Four spacers, 400 a year, carry a robot's camera head above its column and fix its place, so that the plastic shell between them is never squeezed. Below is a plate with an 11 mm seat 2 mm deep, above it and 5.1 mm higher is the head's base with an 11 mm hole 4.5 mm deep, and an M8 bolt runs through both on the same axis with 8 kN of tension. The shell's hole leaves 18 mm of diameter, rain can reach the joint, and the head must lift off for service while the spacers stay on the column.

A collar takes the clamping force and a spigot at each end takes the position. The collar is 14 mm in diameter and 5.1 mm high, which leaves 2 mm all round in the shell's hole. It bears on the head's base over a ring from 11 to 14 mm: 8,000 N on 59 mm2 is 136 MPa, within what 6061-T6 stands. A plastic spacer would creep under that.

The two spigots differ on purpose. The lower one is 11.04 mm, a press fit, so the spacer stays on the column. It is 1.8 mm long and cannot touch the bottom of its seat. The upper one is 10.9 mm and slides. It stands 4 mm high with a tapered tip, so that four of them find their holes together.

The bore is 8.5 mm for the M8 bolt. All of it is plain turning from bar.

The part in CadQuery (millimetres):

```python
"""Head spacer."""

import cadquery as cq

CAP_T = 12
CAP_Z = 589.9
BASE_Z = 607
SPACER_D, SPACER_H, SPIGOT_D, SPIGOT_SINK, SPIGOT_RISE = 14, BASE_Z - CAP_Z - CAP_T, 11, 2, 4  # the spacers locate the head on the column
SPIGOT_TIGHT, SPIGOT_SLIP = SPIGOT_D / 2 + 0.02, SPIGOT_D / 2 - 0.05
SPACER_PROFILE = [
    (4.25, -SPIGOT_SINK + 0.2), (SPIGOT_TIGHT - 0.3, -SPIGOT_SINK + 0.2), (SPIGOT_TIGHT, -SPIGOT_SINK + 0.5), (SPIGOT_TIGHT, 0), (SPACER_D / 2, 0), (SPACER_D / 2, SPACER_H),
    (SPIGOT_SLIP, SPACER_H), (SPIGOT_SLIP, SPACER_H + SPIGOT_RISE - 1.5), (SPIGOT_SLIP - 0.6, SPACER_H + SPIGOT_RISE), (4.25, SPACER_H + SPIGOT_RISE)]

# (radius, z) points revolved about z
result = cq.Workplane("XZ").polyline(SPACER_PROFILE).close().revolve(360, (0, 0, 0), (0, 1, 0))
```
